Core of a drone's net launcher: it joins gas chamber, valve and barrels at 125 bar. Datum: launcher axis, x forward from the rear clamp's middle.

- Clamps: 42 mm bore, at x = -10 to 10 and 78 to 98. A 4 mm dowel, 10 long, stands 4.5 mm out on top at x = 7.
- Gas chamber: M22 x 1, flange face at x = 2, nose at 14; face-seal ring 23 x 1.5 mm. Its 29 mm flange and the cartridge lie behind.
- Tail cover: M40 x 1, butting at x = -24.
- Barrel manifold: M14 x 1 stem, tip at x = 38.5; its collar bears at x = 98.
- Spool: crosswise at x = 28. Shut, it has an 8 mm stem with seals at y = 3.6 and 17, a 10.5 mm nose from y = 1 and a 12 mm piston from y = -4.6 to -10.8. It opens 5.2 mm toward its cover at y = -16, held by M3 screws 9.5 mm above and below.
- Burst plug: 3/8-24, on top at x = 17.5.
- 12 a year.

All the body's gas joints sit in one solid block, from x = 2 to 46, with a thin sleeve at each end. The rear sleeve, bored to 36 mm, surrounds the chamber's flange and carries the tail's thread. The front one, bored to 39 mm, holds no gas and only reaches the front clamp and collar.

It is turned from 6061-T6 bar, then drilled and milled across. The chamber pushes on its thread with 12.5 x π/4 x 26² = 6.6 kN. Over about 10 mm of M22 that shears the metal at some 20 MPa.

The spool's bore steps from 8 to 12 mm. Two 5 mm passages meet it, from the chamber at y = 7.5 and to the barrels at y = -1.8, so the spool alone parts them. Both bores have tapered mouths for the seals and the piston. On its way in, the outer seal also crosses the passage at y = 7.5, where a sharp edge could nick it, so that edge is rounded by 0.3 mm in the 8 mm bore. A flat at y = -16 seats the cover. A 3 mm hole links the burst plug to the charge whether the valve is open or shut.

The part in CadQuery (millimetres):

```python
"""Valve body. The gas chamber screws into its rear port and the manifold into its front one.
Built about z, which is the launcher's x, from the same origin; its top faces -x."""

import math
import cadquery as cq

LEAD_IN = 0.4
GUN_D = 42
VALVE_FROM, VALVE_TO = -24, 98
TAIL_THREAD = 40
THREAD_L = 12
GRIP_RING_XS, GRIP_RING_W, GRIP_RING_DEEP = (42, 53, 64), 2, 0.4
BLOCK_FROM, BLOCK_TO, REAR_BORE, FRONT_BORE = 2, 46, 36, 39  # the valve's solid middle between two sleeves
GAS_PITCH, INLET_THREAD, INLET_L, INLET_FLOOR, OUTLET_THREAD, OUTLET_L, OUTLET_FLOOR = 1, 22, 13, 19.5, 14, 8.5, 36  # M22 x 1 and M14 x 1
RING_CORD, RING_GLAND = 1.5, 1.2  # the chamber's face seal is squeezed by a fifth
CHAMBER_RING = 23
DOWEL_X, DOWEL_D, DOWEL_L, DOWEL_OUT = 7, 4, 10, 4.5  # clocks the valve in the rear clamp
UNF_D = 9.5
UNF_CORE = 8.5
BURST_X, BURST_FLOOR, BURST_SEAT, BURST_SPOT, BURST_NOSE, BURST_HOLE = 17.5, 13, 20, 14, 2, 3  # floor and seat from the axis
SPOOL_X = 28
SPOOL_BORE = 8
PISTON_BORE = 12
STEP_Y, FLAT_Y, INLET_Y, OUTLET_Y, PASSAGE = 1, -16, 7.5, -1.8, 5
INLET_EDGE_R = 0.3  # the spool's outer seal crosses this edge on its way in
SPOOL_COVER_SCREW = 9.5
SPOOL_COVER_TAP = 8
FLAT_W = 18
ACROSS = cq.Plane(origin=(0, 0, SPOOL_X), xDir=(1, 0, 0), normal=(0, 1, 0))  # the spool's axis
ON_TOP = cq.Plane(origin=(0, 0, 0), xDir=(0, 0, 1), normal=(-1, 0, 0))  # z up from the launcher's axis, x along it
RELIEF_W, RELIEF_DEEP = 2, 0.7  # behind a thread of 1 mm pitch

r, back, thread = GUN_D / 2, VALVE_FROM - THREAD_L, TAIL_THREAD / 2
seal, inlet, outlet = CHAMBER_RING / 2 + RING_CORD, INLET_THREAD / 2, OUTLET_THREAD / 2

body = (
    cq.Workplane("XZ")
    .polyline([
        (REAR_BORE / 2, back), (thread - 0.7, back), (thread, back + 0.7),
        (thread, VALVE_FROM - RELIEF_W), (thread - RELIEF_DEEP, VALVE_FROM - RELIEF_W), (thread - RELIEF_DEEP, VALVE_FROM),
        (r - 0.3, VALVE_FROM), (r, VALVE_FROM + 0.3), (r, VALVE_TO - 0.3), (r - 0.3, VALVE_TO),
        (FRONT_BORE / 2, VALVE_TO), (FRONT_BORE / 2, BLOCK_TO), (0, BLOCK_TO), (0, BLOCK_FROM), (REAR_BORE / 2, BLOCK_FROM),
    ])
    .close()
    .revolve(360, (0, 0, 0), (0, 1, 0))
)
for x in GRIP_RING_XS:
    ring = cq.Workplane("XY", origin=(0, 0, x - GRIP_RING_W / 2)).circle(r + 1).circle(r - GRIP_RING_DEEP).extrude(GRIP_RING_W)
    body = body.cut(ring)

# rear port, with the seat of its face seal
for radius, depth in ((seal, RING_GLAND), (inlet, INLET_L), (inlet - GAS_PITCH / 2, INLET_FLOOR - BLOCK_FROM)):
    body = body.cut(cq.Workplane("XY", origin=(0, 0, BLOCK_FROM)).circle(radius).extrude(depth))
# front port
for radius, depth in ((outlet, OUTLET_L), (outlet - GAS_PITCH / 2, BLOCK_TO - OUTLET_FLOOR)):
    body = body.cut(cq.Workplane("XY", origin=(0, 0, BLOCK_TO)).circle(radius).extrude(-depth))

for y, floor in ((INLET_Y, INLET_FLOOR), (OUTLET_Y, OUTLET_FLOOR)):
    body = body.cut(cq.Workplane("XY", origin=(0, y, SPOOL_X)).circle(PASSAGE / 2).extrude(floor - SPOOL_X))

step = cq.Workplane(ACROSS).workplane(offset=STEP_Y)
flat = cq.Workplane(ACROSS).workplane(offset=FLAT_Y)
screws = [(-SPOOL_COVER_SCREW, 0), (SPOOL_COVER_SCREW, 0)]
body = (
    body.cut(cq.Workplane(ACROSS).circle(SPOOL_BORE / 2).extrude(GUN_D / 2, both=True))
    .cut(step.circle(PISTON_BORE / 2).extrude(-GUN_D))
    .cut(cq.Workplane(obj=cq.Solid.makeCone(
        SPOOL_BORE / 2 + LEAD_IN, SPOOL_BORE / 2, LEAD_IN * math.sqrt(3),
        cq.Vector(0, STEP_Y, SPOOL_X), cq.Vector(0, 1, 0))))
    .cut(flat.rect(GUN_D, FLAT_W).extrude(-GUN_D))
    .cut(cq.Workplane(obj=cq.Solid.makeCone(
        PISTON_BORE / 2 + LEAD_IN, PISTON_BORE / 2, LEAD_IN * math.sqrt(3),
        cq.Vector(0, FLAT_Y, SPOOL_X), cq.Vector(0, 1, 0))))
    .cut(flat.pushPoints(screws).circle(1.5).extrude(SPOOL_COVER_TAP))
    .cut(flat.pushPoints(screws).circle(1.25).extrude(SPOOL_COVER_TAP + 1.5))
)

# the inlet passage's edge in the spool's bore
body = body.edges(cq.selectors.BoxSelector(
    (-PASSAGE, INLET_Y - PASSAGE, SPOOL_X - SPOOL_BORE / 2 - 0.1),
    (PASSAGE, INLET_Y + PASSAGE, SPOOL_X - 1),
)).fillet(INLET_EDGE_R)

# the burst disc's port opens into the rear port, ahead of the gas chamber's nose
for d, floor in ((BURST_HOLE, 0), (UNF_CORE, BURST_FLOOR), (UNF_D, BURST_FLOOR + BURST_NOSE), (BURST_SPOT, BURST_SEAT)):
    body = body.cut(cq.Workplane(ON_TOP).workplane(offset=floor).center(BURST_X, 0).circle(d / 2).extrude(r))

body = body.cut(
    cq.Workplane(ON_TOP).workplane(offset=r).center(DOWEL_X, 0).circle(DOWEL_D / 2).extrude(-(DOWEL_L - DOWEL_OUT + 0.5))
)

result = body
```
